The outer end of a relief valve needs a closure that carries the M12 x 1.75 adjusting screw, gives its lock nut (18 mm across flats) a seat, and limits how far the setting can be lowered. It screws onto an M20 x 1.5 stub, 11 mm long, until it meets the end of a 24 mm hexagon; measured outward from there, a 14.92 mm spring follower has its outer face at 11 mm and must be stopped after backing out 4 mm. The screw's thrust reaches 1,380 N, from 493 N of spring and 50 bar on a 15 mm bore; a solenoid coil stands 15.25 mm from the axis, the valve works outdoors, and 2,000 are built a year.

Hexagon bar, 24 mm across flats, gives the spanner faces without milling and matches the hexagon beneath, so one spanner size fits both. The corners reach 13.9 mm from the axis and pass the coil by 1.4 mm; a 27 mm hexagon would reach 15.6 mm and hit it. The steel is free-cutting 11SMnPb30, turned inside and zinc plated for outdoor use.

The M20 thread is 12.5 mm deep and takes the whole 11 mm stub. An 18.5 mm bore continues to a floor at 15 mm. The follower's face starts at 11 mm, so this floor stops it after exactly 4 mm, with no extra part.

The remaining 6 mm is threaded M12 for the screw. Taking half the thread's cylinder as metal in shear, 1,380 / (π x 12 x 6 / 2) = 12 N/mm². The outer end is flat for the lock nut, and the hexagon's corners are turned off at 30°.

CAD program (OpenSCAD, mm):

```openscad
// Relief cap.

$fn = 96;

RELIEF_PITCH = 1.5;
CAP_HEX = 24;
CAP_L = 21;
CAP_THREAD = 20;
CAP_TAP = 12.5;
CAP_DEEP = 15;
SET_D = 12;
eps = 0.01;

// Revolves an outline of [diameter, z] about Z.
module turned(outline) {
    rotate_extrude()
        polygon([
            [0, outline[0][1]],
            for (p = outline) [p[0] / 2, p[1]],
            [0, outline[len(outline) - 1][1]]
        ]);
}

module rod(d, start, end) {
    translate([0, 0, start])
        cylinder(d = d, h = end - start);
}

// A length of hexagon bar with its corners turned off at 30 degrees.
module hexagon(flats, start, end) {
    intersection() {
        translate([0, 0, start])
            linear_extrude(end - start)
                circle(d = flats / cos(30), $fn = 6);
        turned(hexagon_outline(flats, start, end));
    }
}

function hexagon_outline(flats, start, end) =
    let (rise = 2.5 * tan(30))
    [
        [flats - 0.5, start],
        [flats + 4.5, start + rise],
        [flats + 4.5, end - rise],
        [flats - 0.5, end]
    ];

difference() {
    hexagon(CAP_HEX, 0, CAP_L);
    rod(CAP_THREAD, -eps, CAP_TAP);
    rod(CAP_THREAD - RELIEF_PITCH, -eps, CAP_DEEP);
    rod(SET_D, -eps, CAP_L + eps);
}
```
